Two rubber-tyred wheels fling volleyballs by squeezing them. This is the core of such a wheel. Datum: the motor's front face, which is also the middle plane of the ball's path; distances in front of it are negative.

- Tyre: rubber, moulded on afterwards; 140 mm outside diameter, 82 wide, centred on the datum.
- Motor: 70 mm in diameter, standing behind the datum.
- Shaft: 15 mm in diameter to −8, then 12 mm. A 4 x 4 x 16 key is centred at −18. A sleeve 17 mm across presses from the front, its end at −28.
- Fixed holders for motor and shaft begin at +45 and −45.
- Ball squeeze: 500 N radially at the datum. Driving torque in a throw: about 7 N m.
- Up to 3,000 rpm, started and braked often.

Two in each machine, so 600 a year.

The ball presses in the plane of the motor's face, so the wheel has to reach back over the motor. That makes the core a cup on each side of a web.

The web runs from −28 to −8, between sleeve and shaft shoulder, and is 20 mm thick to cover the whole key. The cup's bore of 80 leaves 5 mm round the motor. The outside is 96, so the rim is 8 mm thick and the tyre has 22 mm of rubber to yield with.

Overall width is 86: 2 mm clear of each holder, and 2 mm wider than the tyre on both sides, which leaves bare metal where the mould can close.

Aluminium 6061-T6 keeps the wheel light on its shaft. The keyway is the point to check: 7 N m at a radius of 6 mm is 1,170 N, on about 1.8 x 12 mm of flank, or 54 MPa. All diameters are turned from bar, and the 4 mm keyway is broached.

The part in build123d (millimetres):

```python
"""Launch hub."""

import math
from build123d import *

WHEEL_W = 86
HUB_D, HUB_CUP_D, HUB_WEB = 96, 80, (-28, -8)
MOTOR_SHAFT_D = 12
KEY = (16, 4, 4)


def sin(degrees):
    return math.sin(math.radians(degrees))


def tan(degrees):
    return math.tan(math.radians(degrees))


def radius_of(corner):
    return corner[2] if len(corner) > 2 else 0


def run(points, radii, closed=False):
    """Straights through the points, with an arc in each corner that has a radius."""
    points, edges, stops = [Vector(p) for p in points], [], []
    for k, (p, r) in enumerate(zip(points, radii)):
        if not r:
            stops.append((p, None, p))
            continue
        a, b = (points[k - 1] - p).normalized(), (points[(k + 1) % len(points)] - p).normalized()
        half = a.get_angle(b) / 2
        stops.append((p + a * (r / tan(half)), p + (a + b).normalized() * (r / sin(half) - r), p + b * (r / tan(half))))
    for k, (first, middle, last) in enumerate(stops):
        if middle is not None:
            edges.append(Edge.make_three_point_arc(first, middle, last))
        following = stops[(k + 1) % len(stops)][0]
        if (closed or k + 1 < len(stops)) and (following - last).length > 1e-5:
            edges.append(Edge.make_line(last, following))
    return Wire(edges)


def outline(corners, plane=Plane.XY):
    """The face inside an outline, looking along the plane's normal."""
    face = Face(run([c[:2] for c in corners], [radius_of(c) for c in corners], closed=True))
    return plane * (face if face.normal_at().Z > 0 else -face)


def oblong(a0, a1, b0, b1, r=0):
    return [(a0, b0, r), (a1, b0, r), (a1, b1, r), (a0, b1, r)]


def block(x0, x1, y0, y1, z0, z1, r=0, mode=Mode.ADD):
    extrude(outline(oblong(x0, x1, y0, y1, r), Plane.XY.offset(z0)), z1 - z0, mode=mode)


def steps(sizes, inside=False, edge=0.5):
    """Points (r, z) along a row of (diameter, from, to), with a chamfer on each edge that stands out."""
    points, way = [], -1 if inside else 1
    for k, (d, z0, z1) in enumerate(sizes):
        first, last = (j in (-1, len(sizes)) or way * (d - sizes[j][0]) > 2 * edge for j in (k - 1, k + 1))
        points += [(d / 2 - way * edge, z0), (d / 2, z0 + edge)] if first else [(d / 2, z0)]
        points += [(d / 2, z1 - edge), (d / 2 - way * edge, z1)] if last else [(d / 2, z1)]
    return points


def turned(outside, inside=()):
    bore = steps(inside, True) if inside else [(0, outside[0][1]), (0, outside[-1][2])]
    revolve(outline(steps(outside) + bore[::-1], Plane.XZ), Axis.Z)


LAUNCH_HUB = [(HUB_D, -WHEEL_W / 2, WHEEL_W / 2)], [(HUB_CUP_D, -WHEEL_W / 2, HUB_WEB[0]), (MOTOR_SHAFT_D, *HUB_WEB), (HUB_CUP_D, HUB_WEB[1], WHEEL_W / 2)]
KEYWAY_TO = MOTOR_SHAFT_D / 2 + 1.8  # DIN 6885

with BuildPart() as hub:
    turned(*LAUNCH_HUB)
    block(0, KEYWAY_TO, -KEY[1] / 2, KEY[1] / 2, *HUB_WEB, mode=Mode.SUBTRACT)

result = hub.part
```
